- Holds the lower end of a heated muscle wire and lets spent gas and water past.
- Wire: 0.1 mm, with a crimp 1.2 mm across and 3 long already fixed on its end. It pulls upward with up to 1.35 N.
- Seat: a 2.95 mm bore, open below and about 3.4 mm deep on its axis, leaning 20 degrees from upright. Its roof narrows to a 1.6 mm gas way.
- Crimp's bearing face: 2.5 mm below that roof.
- Room under the seat's mouth: 2.5 mm, down to a closed floor.
- The wire works at 120 to 140 °C from 4.5 mm above the roof; below that it is bare and cooler.
- Must come out from below with tweezers, together with the wire.
- 40 a year.

Because the crimp is already on the wire, the stop can't be threaded over it. It has a 0.6 mm slit from the side to just past the centre, and slips over the bare wire. The same slit carries the gas, and its width meters the flow of that line.

The slit also makes the plug springy. At 3 mm across it closes by 0.05 mm into its seat and holds without glue. A small chamfer on the upper end leads it in. It is 5 mm long, so about 1.5 mm stands out for tweezers.

The crimp sits in a 1.4 mm socket under a 2.5 mm web. At 1.35 N on some 0.6 mm² of contact, the web bears about 2 MPa.

I print it in heat-resistant resin, socket upward. So fine a slit suits resin better than powder, and the hot wire is close by.

The part in build123d (millimetres):

```python
"""End stop. A slit plug that slips over the bare wire from the side; the anchor crimp bears in its socket, and the slit meters the gas of its line.

It springs into its seat in the base and stands proud of it, so that tweezers draw it out with the muscle wire.
The closed floor under the seat shuts the crimp in, should the wire go slack."""

from build123d import *

LEAD_IN = 0.5
STOP_D = 3
STOP_L = 5
STOP_WEB = 2.5
STOP_SLOT = 0.6
STOP_SOCKET_D = 1.4
DOWN = (Align.CENTER, Align.CENTER, Align.MAX)

with BuildPart() as stop:
    Cylinder(STOP_D / 2, STOP_L, align=DOWN)
    chamfer(stop.edges().filter_by(GeomType.CIRCLE).sort_by(Axis.Z)[-1], LEAD_IN / 2)
    with Locations((-STOP_SLOT / 2, 0)):
        Box(STOP_D, STOP_SLOT, STOP_L, align=(Align.MIN, Align.CENTER, Align.MAX), mode=Mode.SUBTRACT)
    with Locations((0, 0, -STOP_WEB)):
        Cylinder(STOP_SOCKET_D / 2, STOP_L, align=DOWN, mode=Mode.SUBTRACT)

result = stop.part
```
